Where the mains cord leaves a drill's grip it is bent in every direction, and this guard must keep it from kinking at the edge. The grip's end wall is 2.7 mm thick and split down the middle, with an opening of 11.4 mm across and 12.8 mm front to back, corners rounded to 3.5 mm; the 8 mm cord passes its centre, leaning 14° forward from square to the wall. A clamp further inside takes all pull on the cord. Oil, dust and years of flexing are to be expected on 100,000 drills a year.

Flexing and oil point to chloroprene rubber, moulded round a core pin that forms the 8.1 mm bore.

No fastener is needed, because the wall is split: the two halves close round a neck that fills the opening and is 2.8 mm long for the 2.7 mm wall. Behind it a flange 17 mm across and about 2.8 mm thick cannot pass the opening. The neck's oblong shape keeps the guard from turning, so the lean stays forward.

Neck and flange lie square to the wall, while sleeve and bore follow the cord at 14°. Outside, the sleeve is 42 mm long and 15 mm thick at the wall, with about 3.4 mm of rubber round the cord, and its end is rounded. It narrows by only about 0.9 mm. That leaves the mould simple, but the bend gathers more toward the tip than in a steep taper, so a flexing test has to confirm it. The length follows from the cord: a power tool's guard should stand out at least five cord diameters, here 40 mm, and a 24 mm sleeve would miss that by 16 mm. Because of the lean, 42 mm of sleeve reaches 40.8 mm square to the wall, which leaves a little for scatter in the moulding. The flexing test is to be done at this length.

The part in CadQuery (millimetres):

```python
"""Cord guard."""

import math
import cadquery as cq

WALL = 2.7
GUARD_LEAN = 14
GUARD_D = 15
GUARD_L = 42  # stands out over five cord diameters, even square to the wall
GUARD_NECK = (11.4, 12.8, 3.5)  # its size and corner radius
CORD_D = 8

guard = (
    cq.Workplane("XY", origin=(0, 0, -3))
    .circle(GUARD_D / 2)
    .extrude(GUARD_L + 3, taper=0.6)
    .faces(">Z")
    .edges()
    .fillet(1.5)
)

# neck and flange lie square to the grip's end
lean = math.radians(GUARD_LEAN)
end = cq.Plane(
    origin=(0, 0, 0),
    xDir=(math.cos(lean), 0, -math.sin(lean)),
    normal=(math.sin(lean), 0, math.cos(lean)),
)
below = cq.Workplane(end).workplane(offset=0.05).rect(30, 30).extrude(-10.05)
flange = (
    cq.Workplane(end)
    .workplane(offset=-WALL - 0.05)
    .circle((GUARD_D + 2) / 2)
    .extrude(-2.75)
)

neck_w, neck_l, neck_r = GUARD_NECK
neck = (
    cq.Workplane(end)
    .workplane(offset=-WALL - 1)
    .placeSketch(cq.Sketch().rect(neck_l, neck_w).vertices().fillet(neck_r))
    .extrude(WALL + 2)
)

cord = (
    cq.Workplane("XY", origin=(0, 0, -10))
    .circle((CORD_D + 0.1) / 2)
    .extrude(GUARD_L + 10)
)

result = guard.cut(below).union(flange).union(neck).cut(cord)
```
